Small pulley for the forearm-roll drive of a robot, 400 a year. It sits on the motor's shaft and drives a 48-tooth pulley.

Distances from the motor's face:
- Shaft: 14 mm, 30 long. Its key is 5 wide, stands 2 mm proud, and runs from 9 to 29 mm.
- Belt: HTD 5M, 12 wide, middle at 26 mm. The ratio is 1.6:1.
- The big pulley keeps the belt from running off on the side away from the motor. This one must do so on the motor's side.
- Room: a plate ends at 12 mm and a cover begins at 38 mm.

Peak torque 3.8 N m, reversing, at up to 4,010 rpm. It must not creep along the shaft, and a fitter must be able to take it off with a hexagon key.

A ratio of 1.6 to 48 teeth gives 30 teeth: 47.7 mm on the pitch line and 46.6 outside. The belt pulls 3.8 / 0.0239 = 160 N at the peak, which aluminium teeth bear easily, and a light pulley helps a motor that reverses often. It is turned from 6061, with the grooves milled to the 5M form, 2.16 deep.

The teeth are 14 wide for a 12 mm belt. A single rim, 51 across and 1.5 thick, stands on the motor's side. With no rim on the other side, the belt slips on from there.

The pulley runs from 17.5 to 33 mm, so plate and cover both clear it by at least 5 mm.

The key takes the torque: 540 N on about 18 mm² is 30 MPa. An M5 set screw stops creep. It goes in through the bottom of a groove, bears on the key, and lies well below the belt.

The part in FreeCAD (millimetres):

```python
"""Pulley 30."""

import math

import FreeCAD as App
import Part
from FreeCAD import Vector

KEYS = {8: (3, 1.2, 16), 14: (5, 2, 20), 19: (6, 2.5, 40), 22: (6, 2.5, 40)}  # DIN 6885 A, by shaft: width, height over the shaft, length on a motor
BELT_PITCH = 5
BELT_LINE = 0.57
RIM_THICK = 1.5
RIM_PROUD = 2
GROOVE_DEEP, GROOVE_R, GROOVE_FLANK, GROOVE_TIP = 2.16, 1.56, 7, 0.5  # the 5M groove: depth, radius of its bottom, degrees of flare a side, radius at its mouth


def polar(radius, angle):
    return radius * math.cos(math.radians(angle)), radius * math.sin(math.radians(angle))


class Pulley:
    def __init__(self, teeth, bore, wide, screw):
        self.teeth = teeth
        self.bore = bore
        self.wide = wide
        self.screw = screw

    @property
    def d(self):
        return round(self.teeth * BELT_PITCH / math.pi - 2 * BELT_LINE, 2)


PULLEY_30 = Pulley(30, 14, 14, 5)


def broken(section, edge):
    """A turned section (diameter, z), listed anticlockwise, as (radius, z) with its square outer corners chamfered."""
    corners, out = [Vector(d / 2, z, 0) for d, z in section], []
    for a, b, c in zip(corners[-1:] + corners, corners, corners[1:] + corners[:1]):
        before, after = b - a, c - b
        size = min(edge, 0.4 * before.Length, 0.4 * after.Length)
        before.normalize()
        after.normalize()
        if before.cross(after).z > 0.95:
            out += [b - before * size, b + after * size]
        else:
            out.append(b)
    return [(p.x, p.y) for p in out]


def turned(section, edge):
    """The solid of a turned section, about z."""
    points = [Vector(r, 0, z) for r, z in broken(section, edge)]
    half = Part.Face(Part.makePolygon(points + points[:1]))
    return half.revolve(Vector(0, 0, 0), Vector(0, 0, 1), 360)


def key_top(shaft):
    return shaft / 2 + KEYS[shaft][1]


def keyway_top(shaft):
    return key_top(shaft) + 0.3


def keyway(shaft, z0, z1):
    """On the +x side of a bore."""
    width = KEYS[shaft][0]
    return Part.makeBox(keyway_top(shaft), width, z1 - z0, Vector(0, -width / 2, z0))


def cross_hole(d, z, reach):
    """A radial hole along +x, for a set screw."""
    return Part.makeCylinder(d / 2, reach, Vector(0, 0, z), Vector(1, 0, 0))


def pulley_section(size):
    """z = 0 is the middle of the teeth; the rim lies below them."""
    low = -size.wide / 2
    rim = round(size.d) + 2 * RIM_PROUD
    return [(size.bore, low - RIM_THICK), (rim, low - RIM_THICK), (rim, low), (size.d, low), (size.d, -low), (size.bore, -low)]


def groove_flank(size):
    """The +y half of the groove that lies on +x: its bottom, both ends of its straight flank, the middle of its rounded mouth, and where that meets the outside."""
    outside = size.d / 2
    along = Vector(*polar(1, GROOVE_FLANK), 0)
    across = Vector(*polar(1, GROOVE_FLANK + 90), 0)
    foot = Vector(outside - GROOVE_DEEP + GROOVE_R, 0, 0) + across * GROOVE_R
    centre = foot + across * GROOVE_TIP
    straight = math.sqrt((outside - GROOVE_TIP) ** 2 - centre.dot(across) ** 2) - centre.dot(along)
    centre = centre + along * straight
    outward = Vector(centre).normalize()
    mouth = centre + (outward - across).normalize() * GROOVE_TIP
    return Vector(outside - GROOVE_DEEP, 0, 0), foot, foot + along * straight, mouth, outward * outside


def flipped(p):
    return Vector(p.x, -p.y, p.z)


size = PULLEY_30

bottom, foot, shoulder, mouth, tip = groove_flank(size)
beyond = tip + Vector(tip).normalize()
outline = Part.Wire([
    Part.Arc(flipped(foot), bottom, foot).toShape(),
    Part.LineSegment(foot, shoulder).toShape(),
    Part.Arc(shoulder, mouth, tip).toShape(),
    Part.LineSegment(tip, beyond).toShape(),
    Part.LineSegment(beyond, flipped(beyond)).toShape(),
    Part.LineSegment(flipped(beyond), flipped(tip)).toShape(),
    Part.Arc(flipped(tip), flipped(mouth), flipped(shoulder)).toShape(),
    Part.LineSegment(flipped(shoulder), flipped(foot)).toShape(),
])
groove = Part.Face(outline).extrude(Vector(0, 0, size.wide))
groove.translate(Vector(0, 0, -size.wide / 2))

# the turned edges get 0.3 instead of the usual 0.5, and the screw hole none
pulley = turned(pulley_section(size), 0.3)
pulley = pulley.cut([groove.rotated(Vector(0, 0, 0), Vector(0, 0, 1), i * 360 / size.teeth) for i in range(size.teeth)])
if size.bore in KEYS:
    pulley = pulley.cut(keyway(size.bore, -size.wide, size.wide))
pulley = pulley.cut(cross_hole(size.screw, 0, size.d / 2))

result = pulley.removeSplitter()
Part.show(result)
```
